- Throws the light of twelve LEDs forward round a camera lens.
- It lies on the LED board, whose solder joints are live at 12 V, with a clear cover 2.6 mm above the board.
- Positions from the lens axis: four large LEDs at (±18.5, ±14.5), each needing a 6 mm opening; eight small ones at (±10.5, ±18.5) and (±23, ±7.3), each needing 4.5 mm.
- Recess round it: a circle of 29.5 mm radius, cut off flat at y = ±22.5. Two bosses of 3.6 mm radius stand at (±25.5, 0) and run out to the rim. The LED board has 0.3 mm of play all round in it.
- In the middle, a lens ring with a 31.7 mm collar comes down level with the cover's underside. It must clamp the cover and touch nothing else.
- Dry, sealed space; 200 a year.

Twelve separate cups would be twelve small parts to align. One plate with twelve cups aligns itself in the recess, with 0.15 mm of play all round. It is milled from 6061, which polishes to a good mirror, and is then anodised, because bare metal would short the LEDs' joints. That film is only about 0.01 mm thick, and weak on sharp edges. Plain LED holes would have sharp edges on the board, and the plate's play of 0.15 mm and the board's of 0.3 mm would let these come 0.45 mm inside the openings that the LEDs need, where they could touch live joints. So all twelve holes have a 0.8 mm chamfer on the underside, to keep the metal off the joints: at the board it stays 0.35 mm outside those openings. At the flat sides, the chamfer leaves 0.8 mm of wall.

The plate fills the 2.6 mm between board and cover and so also supports the cover. Each LED stands in a straight hole that opens into a 45 degree cone: up to 8.5 mm for the large ones and 5.8 mm for the small. There is no room for much wider cones: at the flat sides, the small cups leave only about 0.95 mm of wall.

The middle opening is 32.4 mm, wider than the lens ring's 31.7 mm collar, so that the ring can't land here before it has clamped the cover. Eight plain 2 mm holes lie between the cups.

CAD program (build123d, mm):

```python
"""Reflector. One cup for each lamp."""

from build123d import *

LEFT = (1, 0, 0)
AFT = (0, 1, 0)
DOWN = (0, 0, -1)
UP = (0, 0, 1)
BOTH = (1, -1)
POD_R = 31.5
POD_FLAT = 24.5
LAMP_FLOOR = 23.4
LAMP_BOARD_T = 1
REFLECTOR_TOP = 27
BEZEL_RIM = 2
FACE_SCREWS = [(s * 25.5, 0) for s in BOTH]
LARGE_LAMPS = [(s * 18.5, e * 14.5) for s in BOTH for e in BOTH]
SMALL_LAMPS = [(s * x, e * y) for s in BOTH for e in BOTH for x, y in ((10.5, 18.5), (23, 7.3))]
REFLECTOR_HOLES = [(s * x, e * y) for s in BOTH for e in BOTH for x, y in ((3.5, 19), (24.3, 12.5))]


def at(point, way=UP, x_dir=None):
    """A place whose z axis points that way."""
    return Location(Plane(origin=point, z_dir=way, x_dir=x_dir or (AFT if way[0] else LEFT)))


def prism(shape, plane, amount, mode=Mode.ADD, both=False):
    """Extrudes a sketch from that plane."""
    extrude(plane * shape, amount, dir=plane.z_dir, both=both, mode=mode)


def holes(points, way, d, depth):
    add([Solid.make_cylinder(d / 2, depth, Plane(at(p, way))) for p in points], mode=Mode.SUBTRACT)


def cones(points, way, large, small):
    add([Solid.make_cone(large / 2, small / 2, (large - small) / 2, Plane(at(p, way))) for p in points], mode=Mode.SUBTRACT)


def lamp_room(less=0.0):
    """Inside the bezel's rim, which runs round the two screws and so keeps their holes out of the dry room."""
    inset, ear = BEZEL_RIM + less, 3.6 + less
    with BuildSketch() as sketch:
        Circle(POD_R - inset)
        Rectangle(3 * POD_R, 2 * (POD_FLAT - inset), mode=Mode.INTERSECT)
        for x, y in FACE_SCREWS:
            with Locations((2 * x, y)):
                SlotCenterToCenter(2 * abs(x), 2 * ear, mode=Mode.SUBTRACT)
        fillet([v for v in sketch.vertices() if abs(v.Y) > 2 * ear], 6 - less)
        fillet([v for v in sketch.vertices() if abs(v.X) > POD_R - inset - 1], 2.7 - less)
    return sketch.sketch


thick = REFLECTOR_TOP - LAMP_FLOOR - LAMP_BOARD_T
with BuildPart() as part:
    prism(lamp_room(0.15), Plane.XY, thick)
    holes([(0, 0, 0)], UP, 32.4, thick)
    holes([(x, y, 0) for x, y in REFLECTOR_HOLES], UP, 2, thick)
    for lamps, small, large in ((LARGE_LAMPS, 6, 8.5), (SMALL_LAMPS, 4.5, 5.8)):
        holes([(x, y, 0) for x, y in lamps], UP, small, thick)
        cones([(x, y, thick) for x, y in lamps], DOWN, large, small - 0.4)
        cones([(x, y, 0) for x, y in lamps], UP, small + 1.6, small - 0.4)  # keeps the metal off the LEDs' live joints

result = part.part
```
